Please design the moving rail of a microgripper's guide; 150 a year, clean room. Datum: its own middle, at the height of the roller centres.

Rollers of 1.5 mm, crossed, run along y ±4.25. Each side has a cage 18.4 mm long, which travels half as far as the rail. The outer rails are 30 mm long, with faces at y ±4.6. Fully open, the rail is centred between them; it then moves 10 mm towards +x.

A finger is screwed to the −x end with two M1.6 at y ±1.9, z 0. It brings 137 N mm of yaw and 195 N mm of roll. A drive pad presses up with 30 N on a ceramic strip, 12.5 × 2 mm, bonded at x −7.45, y 0, z −1.5. A glass scale, 14.5 × 2.4 mm, is bonded at x −1.8, y 2.4, z −1.35. The base's walls, x ±13.9 when open, rise to z −2 and must stop the rail when open and 0.5 mm past closed.

At the closed end the rail must still cover both cages. With a length of 29 mm, 19.5 mm stays between the outer rails, against 18.4 mm of cage. The width of 7.8 mm leaves 0.7 mm to each outer rail.

I mill and tap it soft from 420 stainless steel, harden both V-grooves by induction, and grind them with the top and the strip's seat. That seat is a band raised by 0.15 mm, so it can be ground alone and parallel to the grooves, which keeps the pad's pressure even over the stroke. The band's edge also locates the glass scale.

Two small lugs under the rail meet the base's end walls, one at each end of travel. They reach to z −2.4, below the tops of the walls. They also stand 0.9 mm proud of the band, one against its side and one 1.6 mm past its end, so a surface grinder's wheel can't run along it; I grind the band with the end face of a 3 mm mounted wheel, which passes between them.

Each end has two M1.6 threads: one pair for the finger, the other for screws whose heads keep the cages in. Three M2 threads in the top remain free.

The model, in CadQuery:

```python
"""Slide rail. The origin lies midway between the two roller tracks."""

import math
import cadquery as cq

M16 = (1.6, 0.35, 1.7)
M2 = (2, 0.4, 2.2)
mouth = 0.1  # lead-in of tapped holes
close_travel = 9
open_travel = 1
over_travel = 0.5  # from where the jaws meet to the slide's own stop
stage_length = 30
base_height = 4
end_wall = 1.1
rail_height = 4
rail_gap = 0.7
slide_width = 7.8
slide_length = 29
slide_lift = 0.5
slide_bottom = base_height + slide_lift
slide_top = slide_bottom + rail_height
race_y = (slide_width + rail_gap) / 2
race_z = base_height + rail_height / 2
race_relief = 0.4
race_lead = (0.6, 0.1)  # length of the lead-in at each groove's end, and how far each flank opens
rail_chamfer = 0.2
end_thread = 3.6
slide_end_y = 1.9
spare_pitch = 4.5  # the stage's free M2 threads
spare_depth = 2
spare_mouth = 2.6
band = (14.8, 2.4, 0.15)  # raised under the slide rail: its ground face seats the track, its edge the scale
stop_lug = (1.5, 1.4, 0.9)  # under the slide rail; one meets each end wall of the base
roller_d = 1.5
riser = 1.5
slide_x = -stage_length / 2 + riser + slide_length / 2
SIDES = (1, -1)
room_length = stage_length - 2 * end_wall
stop_lugs = [(-room_length / 2 + open_travel + stop_lug[0] / 2 - slide_x, -(band[1] + stop_lug[1]) / 2),
             (room_length / 2 - close_travel - over_travel - stop_lug[0] / 2 - slide_x, 0)]


def race_grooves(length):
    """The V-grooves of both roller tracks, with the reliefs for the grinding wheel."""
    tracks = cq.Workplane("YZ").rarray(2 * race_y, 1, 2, 1)
    grooves = tracks.polygon(4, roller_d * math.sqrt(2)).extrude(length / 2, both=True)
    reliefs = tracks.rect(roller_d * math.sqrt(2), race_relief).extrude(length / 2, both=True)
    return grooves, reliefs


def race_lead_in():
    """What opens the grooves of one roller track at its end, where the cage goes in; the end lies at x = 0."""
    return (
        cq.Workplane("YZ", origin=(-race_lead[0], 0, 0))
        .polygon(4, roller_d * math.sqrt(2))
        .workplane(offset=race_lead[0])
        .polygon(4, (roller_d + 2 * race_lead[1]) * math.sqrt(2))
        .loft()
    )


underside = slide_bottom + band[2] - race_z
rail = (
    cq.Workplane("XY", origin=(0, 0, underside))
    .rect(slide_length, slide_width)
    .extrude(slide_top - race_z - underside)
    .edges("|X and >Z")
    .chamfer(rail_chamfer)
)
for groove in race_grooves(slide_length):
    rail = rail.cut(groove)
for s in SIDES:
    lead_in = race_lead_in().translate((slide_length / 2, s * race_y, 0))
    rail = rail.cut(lead_in).cut(lead_in.mirror("YZ"))

below = cq.Workplane("XY", origin=(0, 0, underside))
rail = rail.union(
    below.pushPoints([((band[0] - slide_length) / 2, 0)]).rect(band[0], band[1]).extrude(-band[2])
)
rail = rail.union(
    below.pushPoints(stop_lugs).rect(stop_lug[0], stop_lug[1]).extrude(-(stop_lug[2] + band[2]))
)

rail = (
    rail.faces(">Z")
    .workplane(origin=(0, 0, 0))
    .rarray(spare_pitch, 1, 3, 1)
    .cskHole(M2[0], spare_mouth, 90, depth=spare_depth)
)
for end in (">X", "<X"):
    rail = (
        rail.faces(end)
        .workplane(origin=(0, 0, 0))
        .rarray(2 * slide_end_y, 1, 2, 1)
        .cskHole(M16[0], M16[0] + 2 * mouth, 90, depth=end_thread)
    )

result = rail
```
